A transformer's outer winding stops short of the coil's ends. Something must fill that margin, support the end turns and keep them away from the earthed yokes.

- The margin is 15 mm high at each end.
- Inside is a paper barrier, 136 x 207 mm over its outer faces, with 38.5 mm corner radii.
- The winding is 13.5 mm thick; the filler must support all of it.
- Glass tape is wrapped over winding and filler and should draw in smoothly at the coil's end.
- At the lower end a 9.5 x 3 mm strip leaves downwards through the front, 18 mm left of the middle.
- The system is rated for 220 °C and is varnished and baked.
- Both ends of two coils: 4,000 a year. One shape for all is preferred.

The winding goes on layer by layer, so its end support can too. Aramid margin strip is built up beside each layer and varnished with the coil, which leaves no loose ring to fit.

The ring follows the barrier and matches the winding's 13.5 mm, so every layer has a shoulder to lie against. Its 15 mm height is solid insulation between the end turns and the yoke.

For the last 6 mm towards the coil's end the ring is 2 mm thinner on the outside. The tape draws in over that step instead of turning a square edge.

The lead passes through a 10.5 mm opening: the strip measures 10 mm corner to corner. The opening starts 1.5 mm out from the barrier and just breaks the outer face at the step, where the tape covers it to within 2 mm of the coil's end. The same shape is used at the top, where the opening stays empty.

CAD program (OpenSCAD, mm):

```openscad
// Primary collar.

$fn = 192;

LEG = 88;
STACK = 127;
WINDOW_H = 256;
WINDING_H = 224;
INSULATOR_T = 1;
WEDGE_GAP = 5;
TUBE_PLAY = 2;
COLLAR_STEP = 2;
PAPER = 1.5;
SECONDARY_BUILD = 12;
PRIMARY_BUILD = 13.5;
STICK_L = 20;
STICK_W = 8;
BARRIER_R = 37;
SHOULDER_R = 6;
H_START_X = 18;
H_PASSAGE = 10.5;
COIL_H = WINDOW_H - 2 * INSULATOR_T;
COLLAR_H = (COIL_H - WINDING_H) / 2;
eps = 0.1;

function grown(outline, build) =
    [outline[0] + 2 * build, outline[1] + 2 * build, outline[2] + build];

TUBE_BORE = [LEG + TUBE_PLAY, STACK + 2 * WEDGE_GAP, WEDGE_GAP];  // width, depth, corner radius
SECONDARY_BORE = grown(TUBE_BORE, PAPER);
DUCT_BORE = grown(SECONDARY_BORE, SECONDARY_BUILD);
BARRIER_BORE = [DUCT_BORE[0] + 2 * STICK_W, DUCT_BORE[1] + 2 * STICK_L, BARRIER_R];
PRIMARY_BORE = grown(BARRIER_BORE, PAPER);

module rounded_rectangle(outline) {
    r = outline[2];
    offset(r = r)
        square([outline[0] - 2 * r, outline[1] - 2 * r], center = true);
}

// A ring round the leg, centred on its own height; its layers of strip are drawn as one solid
module sleeve(bore, build, height) {
    linear_extrude(height = height, center = true)
        difference() {
            rounded_rectangle(grown(bore, build));
            rounded_rectangle(bore);
        }
}

H_START = [-H_START_X, -PRIMARY_BORE[1] / 2 - PAPER - H_PASSAGE / 2];

// Fills the margin between a winding's end turns and the end of the coil, and lets the leads through
module collar(bore, build, leads, d, step) {
    difference() {
        sleeve(bore, build, COLLAR_H);
        if (step > 0)  // its last layers are narrower, and the wrap is drawn in over them
            translate([0, 0, -COLLAR_H / 2])
                sleeve(grown(bore, build - step), build, 2 * SHOULDER_R);
        for (lead = leads)
            translate(lead)
                cylinder(h = COLLAR_H + 2 * eps, d = d, center = true);
    }
}

collar(PRIMARY_BORE, PRIMARY_BUILD, [H_START], H_PASSAGE, COLLAR_STEP);
```
